Two upright 12 mm profile rails guide the lifting axis of a laboratory robot. While the axis is being assembled, a loose guide block of 54 g can slide off the lower end and be damaged. Each rail needs an end stop. The rail stands 7 mm proud of its mounting plate, and the block, 27 mm wide, reaches 12 mm from the plate. An M3 tapped hole lies on the rail's centreline, 7.5 mm below its end, and the plate stops 16 mm below that end. In service the carriage turns back 52 mm higher. The need is 300 a year, two per machine.

The stop only has to catch a loose block, so a small plastic piece is enough. Acetal is softer than the block's steel and kinder to its end cap, and it mills cleanly without a mould.

It is 10 mm high from the plate, 3 mm above the top of the rail, so the block's end meets it over the rail. At 15 mm long with its hole in the middle, it butts against the rail's end and stays within the plate. It is 14 mm wide, 1 mm more than the rail at each side.

One M3 screw holds it. A counterbore 3.5 mm deep sinks the 3 mm head, so the block meets only plastic.

The model, in CadQuery:

```python
"""Rail end."""

import cadquery as cq

CLEAR = {2: 2.4, 2.5: 2.9, 3: 3.4, 4: 4.5, 5: 5.5, 6: 6.6}
COUNTERBORE = {2: 4.4, 2.5: 5, 3: 6.2, 4: 8, 5: 9.5}

part = (
    cq.Workplane("YZ")
    .rect(14, 15)
    .extrude(10)
    .edges("|X")
    .fillet(1)
    .faces(">X")
    .workplane(origin=(10, 0, 0))
    .cboreHole(CLEAR[3], COUNTERBORE[3], 3.5)
)

result = part
```
